Two battery packs slide from the rear onto a flat tray on a drone's tank. They need an end stop at the front. One per machine, 2,000 a year.

Datum: top of the tray, on its centre line, at the packs' front faces.

- Side by side the packs take up 182 mm; they are 65 mm high and weigh 5.1 kg.
- A foam pad, 182 x 19 x 3 mm, goes between stop and packs.
- Two M5 screws that hold the tray to the tank, at ±101 mm and 14.5 mm ahead of the packs, are free to hold the stop too. Their washers are 15 mm in diameter. The tank's shrinkage can shift each screw by up to 2 mm.
- The tray ends 24.5 mm ahead of the packs and is 222 mm wide.
- A jolt of twice their weight pushes the packs forward with 100 N.
- Rain and spray.

A straight angle does the whole job: one leg lies on the tray, the other stands up behind the pad. I saw it from 20 x 20 x 2 mm angle in 6061-T6, drill it and anodise it against the spray.

The upright is 20 mm high, enough to back the 19 mm pad. The packs' 100 N acts about 8 mm above the corner: 800 N mm over a 182 mm length of 2 mm wall is 7 MPa.

At 220 mm the angle reaches past the packs to both screws. Even when shifted, their washers stay 0.5 mm outside the packs' path. The holes are 9 mm in diameter, 2 mm of play a side round an M5 screw, so the shifted inserts can still be met; the 15 mm washers cover them. The flat leg ends 23 mm ahead of the packs, within the tray.

CAD program (build123d, mm):

```python
"""Pack stop. The origin lies 3 mm ahead of the brief's datum, where the pad meets the upright; y points to the packs, z up."""

import math
from collections import namedtuple
from build123d import *

PITCH = {3: 0.5, 4: 0.7, 5: 0.8, 6: 1.0}  # ISO metric coarse
TRAY_W = 182
TRAY_SCREWS = [(x, y) for x in (-101, 101) for y in (-117, 117)]  # outside the way of the packs
TRAY_HOLE = 9
PACK = (90, 205, 65)
STOP_ANGLE, STOP_LEN, STOP_PAD = (20, 2), 220, (TRAY_W, 19, 3)  # the packs slide in against its pad
STOP_Y = -PACK[1] / 2 - STOP_PAD[2]
DOWN = (0, 0, -1)
ON_END = (Align.CENTER, Align.CENTER, Align.MIN)
Bore = namedtuple("Bore", "at along d depth thread ream sink", defaults=[0, False, 0])  # thread: tapped length; sink: countersink diameter


def tan(degrees):
    return math.tan(math.radians(degrees))


def outline(points, plane=Plane.XY, radius=0):
    """A polygon on a plane, its corners rounded."""
    with BuildSketch(plane) as sketch:
        with BuildLine():
            Polyline(points, close=True)
        make_face()
        if radius:
            fillet(sketch.vertices(), radius)
    return sketch.sketch


def drill(bores):
    """Drilled holes with the drill's point; a thread is drawn at its major diameter."""
    for b in bores:
        core = b.d - PITCH[b.d] if b.thread else b.d
        with Locations(Plane(origin=b.at, z_dir=b.along)):
            Cylinder(core / 2, b.depth, align=ON_END, mode=Mode.SUBTRACT)
            if b.thread:
                Cylinder(b.d / 2, b.thread, align=ON_END, mode=Mode.SUBTRACT)
            if b.sink:
                Cone(b.sink / 2, 0, b.sink / 2, align=ON_END, mode=Mode.SUBTRACT)
            with Locations((0, 0, b.depth)):
                Cone(core / 2, 0, core / 2 / tan(59), align=ON_END, mode=Mode.SUBTRACT)


STOP_BORES = [Bore((x, y - STOP_Y, STOP_ANGLE[1]), DOWN, TRAY_HOLE, STOP_ANGLE[1] + 1) for x, y in TRAY_SCREWS if y < 0]


def stop_section():
    leg, wall = STOP_ANGLE
    return outline([(0, 0), (0, leg), (-wall, leg), (-wall, wall), (-leg, wall), (-leg, 0)])


with BuildPart() as piece:
    with BuildSketch(Plane.YZ):
        add(stop_section())
    extrude(amount=STOP_LEN / 2, both=True)
    drill(STOP_BORES)

result = piece.part
```
